- Carries a warning sounder on the front of a driverless truck's post, at head height for someone crouching.
- Post face: steel, 90 wide over corners rounded 10, so flat for 70, with two M5 threads 48 apart, 1,161 above the floor. The sounder's cable enters the post between them at 1,165, through a grommet in an 11 hole.
- Sounder: 0.22 kg, body 72 across, standing upright with its axis 92 ahead of the post. Its foot has two M4 screws, 82 apart across the truck.
- The underside of the support is to be at 1,135.
- Vibration from driving, and the odd knock from a passer-by.
- 300 a year.

A sounder of 0.22 kg needs little strength, so the screws set the sheet. At 4 mm, S355 gives the sounder's M4 screws a full diameter of thread, and no nuts are needed underneath.

The piece is laser-cut and folded once. A back plate 44 high lies on the post, with two 5.5 holes for its screws and one of 11 for the cable, so the lead goes straight through both walls.

The shelf runs 152 forward and ends 24 beyond the sounder's body, which then doesn't take the first knock from ahead. It is 72 wide at the post, 1 a side more than the flat, where the rounding has fallen back by only 0.05, and widens to 100 where the foot's screws are 82 apart. The front corners are rounded 30, as people pass close by. Left square from the laser, the edges of the outline could cut a head or a hand at this height, so they are broken by 0.25: the blank is tumbled before it is tapped and folded.

CAD program (build123d, mm):

```python
"""Sounder shelf."""

from build123d import *

POST_Y = -68
POST_W = 90
WAY_D = 11
BRACKET_T = 4
EDGE_BREAK = 0.25  # the blank is tumbled before it is tapped and folded
SIGNAL_Z = 1254
SHELF_Z = 1135
SOUNDER_Y = -205
CAMERA_Z = 1020
POST_FRONT = POST_Y - POST_W / 2
CLEARANCE = {3: 3.4, 4: 4.5, 5: 5.5, 6: 6.6, 8: 9, 10: 11, 12: 13.5}
Y = Vector(0, 1, 0)
SIDES = (-1, 1)
CUT = Mode.SUBTRACT


def holes(points, d):
    with Locations(*points):
        Circle(d / 2, mode=CUT)


def polygon(corners):
    """A face through corners (u, v); a third number rounds the corner."""
    with BuildSketch(mode=Mode.PRIVATE) as sketch:
        Polygon(*[c[:2] for c in corners], align=None)
        for corner in corners:
            if len(corner) > 2 and corner[2]:
                fillet(sketch.vertices().sort_by_distance(corner[:2])[0], corner[2])
    return sketch.sketch.face()


def mirrored(corners):
    """The corners of a right half, followed by those of the left."""
    return [*corners, *[(-c[0], *c[1:]) for c in reversed(corners)]]


def inset(line, wall):
    """The points of a line, moved to its left by wall."""
    points = [Vector(*p[:2]) for p in line]
    ways = [(b - a).normalized() for a, b in zip(points, points[1:])]
    normals = [Vector(-w.Y, w.X) for w in (ways[0], *ways, ways[-1])]
    return [p + (m + n) * (wall / (1 + m.dot(n))) for p, m, n in zip(points, normals, normals[1:])]


def folded(line, t, r=None):
    """The section of a sheet that lies on the left of line; r is the inside radius, unless a corner gives the line's own."""
    near, far = [], []
    for k, (p, q) in enumerate(zip(line, inset(line, t))):
        own = other = 0
        if 0 < k < len(line) - 1:
            a, b, c = (Vector(*v[:2]) for v in line[k - 1 : k + 2])
            left = (b - a).cross(c - b).Z > 0
            own = p[2] if len(p) > 2 else (r or t) + t * left
            other = own - t if left else own + t
        near.append((*p[:2], own))
        far.append((q.X, q.Y, other))
    return polygon(near + far[::-1])


def drill(points, way, d, depth):
    add([Solid.make_cylinder(d / 2, depth, Plane(p, z_dir=way)) for p in points], mode=CUT)


def deburred(blank, t):
    """A sheet with the cut edges of both its faces broken, but for its holes."""
    with BuildPart() as sheet:
        add(blank)
        normals = {}
        for face in sheet.faces():
            for edge in face.edges():
                normals.setdefault(edge, []).append(face.normal_at(edge @ 0.5))
        square = [edge for edge, ways in normals.items() if abs(ways[0].dot(ways[-1])) < 0.1 and abs(edge.length - t) > 0.01]
        chamfer([edge for edge in square if not edge.is_closed], EDGE_BREAK)
    return sheet.part


SHELF_HOLES, SOUNDER_HOLES = [(s * 24, SHELF_Z + 26) for s in SIDES], [(s * 41, SOUNDER_Y) for s in SIDES]
POST_WAYS = {"spot": 1296, "signal": SIGNAL_Z, "sounder": SHELF_Z + 30, "camera": CAMERA_Z, "screen": 715}

reach = SOUNDER_Y - POST_FRONT - 60
with BuildPart() as shelf:
    extrude(Plane.YZ * folded([(reach, SHELF_Z), (0, SHELF_Z), (0, SHELF_Z + 44)], BRACKET_T), 50, both=True)
    with BuildSketch(Plane.XY.offset(SHELF_Z)):
        add(polygon(mirrored([(36, 0), (36, -20), (50, -50), (50, reach, 30)])))
        holes([(x, y - POST_FRONT) for x, y in SOUNDER_HOLES], 4)
    extrude(amount=50, mode=Mode.INTERSECT)
    drill([(x, 0, z) for x, z in SHELF_HOLES], -Y, CLEARANCE[5], BRACKET_T)
    drill([(0, 0, POST_WAYS["sounder"])], -Y, WAY_D, BRACKET_T)

result = deburred(shelf.part, BRACKET_T)
```
